Gear play in our robot's joints is set by shifting a pinion shaft sideways with the gearbox shut. This part holds one of that shaft's two taper roller bearings and does the shifting.

It sits in a blind housing bore, 72 H7 and at least 22 deep. The bearing's cup is 62 across and 14 wide. A 12 mm setting spindle, with a flat 4.5 from its axis, runs along the housing bore's axis and must turn the part. In the starting position the flat faces away from the side to which the bearing is offset, and that offset lies square to the line between the gears. Turning 26° one way must bring the pinion 0.22 closer to its wheel; 6° the other way, 0.05 further off.

The bearing load reaches about 20 kN. It must not turn the part. Oil inside. Six per robot, 2,400 a year.

The travel sets the eccentricity: 0.5 × sin 26° = 0.22 and 0.5 × sin 6° = 0.05. So the 62 mm bearing bore lies 0.5 mm off the outside, which is turned to 71.96 to slide in its seat.

Under load the sleeve holds itself. 20 kN at 0.5 mm tries to turn it with 10 N m, while friction at 0.1 on a 36 mm radius resists with 72 N m.

The wall is 4.5 mm at its thinnest, backed by the housing all round. A 4 mm floor takes the cup's thrust; it is relieved inside 54 mm so that only the cup's rim bears. The D-shaped hole in the floor lies on the outside's axis, with its flat opposite the offset, so the spindle turns the sleeve without moving sideways.

C45 bar is strong enough unhardened. The outside is turned in one set-up, the bore is cut off centre on the mill, and the D hole is broached.

The model, in OpenSCAD:

```openscad
// Eccentric sleeve. About its outside; its bore lies toward +x, and its floor takes the spindle's flat.

$fn = 180;

SLIP = 0.04;
PINION_BEARING_OUTSIDE = 62;  // 30206
FLOOR_TOP = 28;
PINION_CUP = 10;
ECCENTRIC_D = 72;
ECCENTRIC_FLOOR = 4;
ECCENTRICITY = 0.5;
ECCENTRIC_SEAT = PINION_CUP - ECCENTRIC_FLOOR;
ECCENTRIC_WIDTH = FLOOR_TOP - ECCENTRIC_SEAT;
SPINDLE_D = 12;
SPINDLE_FLAT = 4.5;
EDGE = 0.5;
LEAD = 0.5;
eps = 0.01;

// A round with its outside corners chamfered.
module chamfered_disc(d, h, edge) {
    r = d / 2;
    rotate_extrude()
        polygon([[0, 0], [r - edge, 0], [r, edge], [r, h - edge], [r - edge, h], [0, h]]);
}

// A hole from floor up to mouth, with a lead-in chamfer.
module bore(d, mouth, floor, lead) {
    r = d / 2;
    rotate_extrude()
        polygon([[0, floor], [r, floor], [r, mouth - lead],
                 [r + lead + eps, mouth + eps], [0, mouth + eps]]);
}

// A round with a flat toward -x.
module flatted(d, flat) {
    intersection() {
        circle(d = d);
        translate([-flat, -d]) square([d + flat, 2 * d]);
    }
}

difference() {
    chamfered_disc(ECCENTRIC_D - SLIP, ECCENTRIC_WIDTH, EDGE);

    translate([0, 0, ECCENTRIC_FLOOR - 1])
        cylinder(d = PINION_BEARING_OUTSIDE - 8, h = ECCENTRIC_WIDTH - ECCENTRIC_FLOOR);

    translate([ECCENTRICITY, 0, 0])
        bore(PINION_BEARING_OUTSIDE, ECCENTRIC_WIDTH, ECCENTRIC_FLOOR, LEAD);

    translate([0, 0, -eps])
        linear_extrude(ECCENTRIC_FLOOR + eps)
            flatted(SPINDLE_D, SPINDLE_FLAT);
}
```
